A transformer's terminal board stands in front of its core on two brackets, one at each end, which carry about 10 N each and the push of an electrician's spanner; 2,000 are needed a year. Both the core clamp's front face and the board's rear face, 125 mm further forward, have a 9 mm hole for M8 on one level axis, and the board is 40 mm high, centred on it. From that axis the case wall is 25 mm outboard and the nearest live terminal 41 mm inboard, to be kept 8 mm away; below and ahead of the clamp, a rubber-mount washer reaches 5 mm outboard of the axis, and its nut must stay within reach.

What matters here is a fixed distance of 125 mm and free access to the bolts. A C-shaped bracket of 3 mm S235, laser-cut, folded twice and painted, gives both.

Its web stands outboard, with its outer face 18 mm from the bolt axis. This leaves 7 mm to the case wall and 10 mm to the mount's washer. The open side faces the middle of the transformer, so a spanner reaches the bolts and the mount's nut.

The two flanges reach 14 mm inboard of the axis, well away from live metal. Between hole and bend there is room for an M8 flange nut, 18 mm across, with 3 mm to spare.

The bracket is 40 mm high, as the board is. At the clamp, 10 N at 125 mm twists the flange with 1,250/(40 x 3²/3) = 10 MPa, which is low. The spanner's push counts for more: 14 Nm on a terminal's wire screw, with a spanner 200 mm long, takes 70 N, about 170 mm from the clamp. If one bracket bears it all, this adds 70 x 170/120 = 99 MPa. Together that is about 110 MPa, still below the 136 MPa at which S235 yields in shear. The holes are at mid-height, so the same piece turned over fits the other end.

CAD program (FreeCAD, mm):

```python
"""Board bracket."""

import FreeCAD as App
import Part
from FreeCAD import Vector

PLATE = 3
CLEAR = {6: 8, 8: 9, 10: 11}  # clearance holes by thread
BRACKET_L, BRACKET_H, BRACKET_OUT, BRACKET_IN = 125, 40, 18, 14
Y = Vector(0, 1, 0)
BRACKET_HOLES = [(Vector(0, y, 0), Y, CLEAR[8]) for y in (0, -BRACKET_L)]


def rounded_block(inset, radius):
    """Block inset from the bracket's outer faces, with its two upright edges at the web rounded."""
    block = Part.makeBox(BRACKET_IN + BRACKET_OUT - inset, BRACKET_L - 2 * inset, BRACKET_H,
                         Vector(-BRACKET_IN, inset - BRACKET_L, -BRACKET_H / 2))
    edges = [e for e in block.Edges
             if abs(e.CenterOfMass.x - (BRACKET_OUT - inset)) < 1e-4 and abs(e.CenterOfMass.z) < 1e-4]
    return block.makeFillet(radius, edges)


def pierce(shape, holes):
    """Cuts holes through one wall of the piece."""
    for point, way, d in holes:
        shape = shape.cut(Part.makeCylinder(d / 2, 4 * PLATE, point - way * (2 * PLATE), way))
    return shape


bracket = rounded_block(0, 2 * PLATE).cut(rounded_block(PLATE, PLATE))
bracket = pierce(bracket, BRACKET_HOLES)

result = bracket
Part.show(result)
```
